- Front cover of a camera housing under a quadcopter's nose. It closes over the electronics and traps the tilting lens head.
- Datum: centre of the tilt axis (along x); y rearward, z up.
- Rear half, rim at y = 0: x = ±21 from z = -2.5 to 12.9, narrowing to ±11.5 at z = -12.5; a slot of x = ±8.7 up to z = 7.6; a side box out to x = 39, z = -5.4 to 12.5.
- Its two screw bosses end at y = 0, x = ±14.8, z = 6; screws 1.4 x 5 mm, heads 2.7 mm.
- Lens head: trunnions 6 mm; lens face at y = -20 when level, turning to straight down. Nothing may enter its view.
- Inside: video board's edge at y = -6.3, its flex wrapping round to -7.4; servo up to y = -4, x = 35.8.
- Crossing the seam, half in each half: servo's collar, 6.3 mm, on the tilt axis at x = 19.6 to 21.3; servo's three 0.5 mm wires, through the wall at x = 21, z = 6.8; the flex, 6 mm wide, through the slot's roof at x = 0; the camera lead's grommet, for a 2.4 mm hole, in the sloping wall at x = -16.25, z = -7.5.
- Light knocks from furniture.
- One per aircraft, 100,000 a year.

The cover has to clear the flex at y = -7.4 and stay behind the lens at -20. A shallow dome does both: it stands at about y = -13.5 above the slot, 6.5 mm behind the lens face, and falls back toward the sides. A curved face is also stiffer in a knock than a flat one. The side box needs less depth and ends at y = -5.4.

It is moulded in ABS with walls of about 1 mm, drawn along y. The outline follows the rear half's rim, with the slot for the head left open at the bottom.

Half-round notches of 6.25 mm at the seam close round the trunnions, so the two screws that shut the housing also hold the head. More half notches pass the servo's collar and the leads.

The screws sit in deep 3.1 mm wells with 1 mm of floor at the seam. Short screws then reach 4 mm into the bosses and their heads are hidden. A small rib beyond the servo's end keeps it from shifting sideways.

CAD program (build123d, mm):

```python
"""Camera front."""

import functools
import math
from build123d import *

BIG, SMALL = 1.7, 1.4  # tapping screws
CLEAR = {BIG: 1.9, SMALL: 1.6}
WELL = {BIG: 3.7, SMALL: 3.1}
SEAT_T = 1
CASE_WALL = 1
CASE_HALF, CASE_TOP, CASE_SHOULDER, CASE_FOOT_X, CASE_LOW, CASE_BACK = 21, 12.9, -2.5, 11.5, -12.5, 16
CASE_FACE = [(0, -14.5), (7, -13), (12.5, -9.8), (20, -8.7), (30, -6)]  # radius, y of the domed front
SLOT_HALF, SLOT_TOP = 8.7, 7.6
BOX_X, BOX_LOW, BOX_FRONT, BOX_BACK = 39, -5.4, -5.4, 13.4
CASE_SCREW_X, CASE_SCREW_Z = 14.8, 6
TRUNNION_D = 6
SERVO_X = 21.3
SERVO_H = 14.5
WIFI_Z = 9
FLEX_W = 6
LEAD_HOLE = 2.4


def peg(tip, root, d, draft=0.6):
    """A round boss or core pin, d across at its tip, that widens toward its root."""
    way = Vector(root) - Vector(tip)
    if not draft:
        return Solid.make_cylinder(d / 2, way.length, Plane(tip, z_dir=way))
    return Solid.make_cone(d / 2, d / 2 + way.length * math.tan(math.radians(draft)), way.length, Plane(tip, z_dir=way))


def fin(xs, ys, zs, axis="z", draft=0.6):
    """A rib or block of these spans at its tip. Along the axis the span runs from the tip to the root, toward which it widens."""
    spans, k = [xs, ys, zs], "xyz".index(axis)
    tip, root = spans.pop(k)
    wires = []
    for level, grow in ((tip, 0), (root, abs(root - tip) * math.tan(math.radians(draft)))):
        (a0, a1), (b0, b1) = ((min(s) - grow, max(s) + grow) for s in spans)
        wires.append(Wire.make_polygon([(*p[:k], level, *p[k:]) for p in ((a0, b0), (a1, b0), (a1, b1), (a0, b1))]))
    return Solid.make_loft(wires, ruled=True)


def both(half):
    return -half, half


def along_y(points, corner, inset, depth):
    """An outline in x and z, inset and drawn from y = 0 to the depth with draft."""
    with BuildPart() as prism:
        with BuildSketch(Plane.XZ) as outline:
            Polygon(*points, align=None)
            if inset:
                offset(amount=-inset, kind=Kind.INTERSECTION)
        extrude(outline.sketch, abs(depth), dir=(0, depth, 0), taper=0.6)
        if corner:
            fillet(prism.edges().filter_by(lambda e: abs((e % 0.5).Y) > 0.9), corner)
    return prism.part


CASE_OUTLINE = [(CASE_HALF, CASE_TOP), (-CASE_HALF, CASE_TOP), (-CASE_HALF, CASE_SHOULDER), (-CASE_FOOT_X, CASE_LOW), (-SLOT_HALF, CASE_LOW), (-SLOT_HALF, SLOT_TOP),
                (SLOT_HALF, SLOT_TOP), (SLOT_HALF, CASE_LOW), (CASE_FOOT_X, CASE_LOW), (CASE_HALF, CASE_SHOULDER)]
BOX_OUTLINE = [(BOX_X, CASE_TOP - 0.4), (CASE_HALF - CASE_WALL + 0.1, CASE_TOP - 0.4), (CASE_HALF - CASE_WALL + 0.1, BOX_LOW), (BOX_X, BOX_LOW)]


def case_front(inset):
    with BuildPart() as dome:
        with BuildSketch():
            with BuildLine():
                face = [(r, y + inset * 1.2) for r, y in CASE_FACE]
                ThreePointArc(*face[:3])
                ThreePointArc(*face[2:])
                Polyline(face[-1], (face[-1][0], 1), (0, 1), face[0])
            make_face()
        revolve(axis=Axis.Y)
    return dome.part.rotate(Axis.Y, 90).translate((0, 0, 2)) & along_y(CASE_OUTLINE, 0.6 * (not inset), inset, -16)


def case_rooms(side, inset=CASE_WALL):
    """Inside the front (-1) or rear (1) half: the yoke and the servo's box."""
    yoke = case_front(inset) if side < 0 else along_y(CASE_OUTLINE, 0, inset, CASE_BACK - inset)
    return [yoke, along_y(BOX_OUTLINE, 0, inset, (BOX_BACK if side > 0 else BOX_FRONT) - side * inset)]


def camera_lead_exit():
    """On the seam, in the middle of the left lower corner; z points out."""
    a, b = (Vector(x, 0, z) for x, z in CASE_OUTLINE[2:4])
    return Plane((a + b) / 2, x_dir=(0, 1, 0), z_dir=Vector(0, 1, 0).cross(b - a))


def case_notches():
    """Half in each half, so that nothing is threaded: the bearings of the trunnions, the servo's collar and lead, the lens module's flex, and the grommet."""
    return [peg((-SLOT_HALF - 2, 0, 0), (SLOT_HALF + 2, 0, 0), TRUNNION_D + 0.25, draft=0), peg((CASE_HALF - 2, 0, 0), (CASE_HALF + 1, 0, 0), 6.55, draft=0),
            peg((CASE_HALF - 2, 0, 6.8), (CASE_HALF + 1, 0, 6.8), 2.4, draft=0), fin(both(FLEX_W / 2 + 0.5), (-1.2, 0.6), (SLOT_TOP - 0.2, WIFI_Z), draft=0),
            camera_lead_exit() * peg((0, 0, -CASE_WALL - 0.5), (0, 0, 1), LEAD_HOLE, draft=0)]


def case_wells(grow=0):
    return [peg((x, -SEAT_T + grow, CASE_SCREW_Z), (x, -16, CASE_SCREW_Z), WELL[SMALL] + 2 * grow) for x in both(CASE_SCREW_X)]


@functools.cache
def make_camera_front():
    with BuildPart() as wells:
        add(case_wells(SEAT_T))
        add(case_front(CASE_WALL / 2), mode=Mode.INTERSECT)
    with BuildPart() as case:
        add([case_front(0), along_y(BOX_OUTLINE, 1, 0, BOX_FRONT)])
        add(case_rooms(-1), mode=Mode.SUBTRACT)
        add(wells.part)
        add(fin((SERVO_X + SERVO_H + 0.2, BOX_X - 0.6), (-0.5, BOX_FRONT + 0.5), both(0.5), "y"))
        add([*case_notches(), *case_wells(), *(peg((x, 1, CASE_SCREW_Z), (x, -2, CASE_SCREW_Z), CLEAR[SMALL], draft=0) for x in both(CASE_SCREW_X))], mode=Mode.SUBTRACT)
    return case.part


result = make_camera_front()
```
